- Adapter on a drive motor, so that the motor can slide to tension its chain and be clamped from the shaft's side.
- Datum: shaft axis, gearhead's face; x away from the adjuster, y up, z along the shaft.
- Gearhead: 90 mm square, 34 mm boss, M8 threads on a 104 mm circle at 45°.
- It slides on a flat frame plate. M6 clamp screws come through the frame's slots on a 56 mm circle at 45° and reach 6.4 mm past its face.
- Adjuster: M4 screw along x at y 21, z 4. Its lug's inner face is at x -52.5 with a new chain, and the screw reaches 16 mm past it. Take-up: 5 mm toward the lug.
- Peak chain pull: 705 N along x, 42.5 mm off the shaft axis.
- 400 a year.

The gearhead's own screws would be hidden once the frame is in front of them. So this plate stays on the motor for good, and separate screws clamp it to the frame.

It is 8 mm S235, 94 × 100 mm. The M8 screws are countersunk 0.2 mm below the sliding face, and the 94 mm width leaves about 1 mm of land beside their heads. It also ends 5.5 mm from the lug, so 0.5 mm remains after the full take-up.

The M6 threads go through, and the screws stop 1.6 mm short of the gearhead. Four screws at about 9 kN and a friction of 0.1 hold 0.9 kN each. The peak chain pull acts 42.5 mm off the shaft axis, so it also twists the plate with 30 N m: the worst-placed screw has to hold 0.41 kN, which leaves a factor of 2.2.

The M4 thread in the edge is 17 mm deep: the adjusting screw starts 10.5 mm in and ends at 15.5 mm. The outline is laser cut; threads and countersinks are made in one jig so that the holes match.

The model, in build123d:

```python
"""Motor plate. Stays on the gearhead, and slides with it behind the side plate.

To set the chain: turn the wheel until the sprocket's holes stand before the four clamp screws, slacken these, draw the plate out with the screw in the lug, and tighten them."""

from math import cos, radians, sin
from build123d import *

PITCH = {3: 0.5, 4: 0.7, 5: 0.8, 6: 1, 8: 1.25, 10: 1.5, 12: 1.75, 16: 2}
CLEAR = {3: 3.4, 4: 4.5, 5: 5.5, 6: 6.6, 8: 9, 10: 11, 12: 13.5}
SINK = 2.24  # ISO 10642 head, in thread diameters
WHEEL_D = 150
AXLE_Z = WHEEL_D / 2
SIDE_T = 8
GEARHEAD_PCD = 104
GEARHEAD_BOSS = 34
MOTOR_PLATE = (94, 100)
HEAD_SUNK = 0.2
CLAMP_PCD = 56
DRAW_Z = 96


def ring(pcd, start=45):
    """Four places on a pitch circle."""
    return [(pcd / 2 * cos(radians(start + 90 * k)), pcd / 2 * sin(radians(start + 90 * k))) for k in range(4)]


def facing(point, normal):
    """A place at point whose z axis is normal."""
    return Plane(origin=point, z_dir=normal).location


def tapped_hole(d, depth):
    """A blind thread, drilled three pitches deeper."""
    Hole(d / 2, depth)
    Hole(round(d - PITCH[d] + 0.01, 1) / 2, depth + 3 * PITCH[d])


def sunk_hole(d, depth, hole=None, deeper=0):
    """A clearance hole with the seat of an ISO 10642 head."""
    CounterSinkHole((hole or CLEAR[d]) / 2, SINK * d / 2 + deeper, depth, 90)


with BuildPart() as plate:
    with BuildSketch():
        RectangleRounded(*MOTOR_PLATE, 4)
    extrude(amount=SIDE_T)
    Hole((GEARHEAD_BOSS + 0.3) / 2)
    with Locations([(x, y, SIDE_T) for x, y in ring(GEARHEAD_PCD)]):
        sunk_hole(8, SIDE_T, deeper=HEAD_SUNK)
    with Locations(ring(CLAMP_PCD)):
        Hole(6 / 2)
    with Locations(facing((-MOTOR_PLATE[0] / 2, DRAW_Z - AXLE_Z, SIDE_T / 2), (-1, 0, 0))):
        tapped_hole(4, 17)

result = plate.part
```
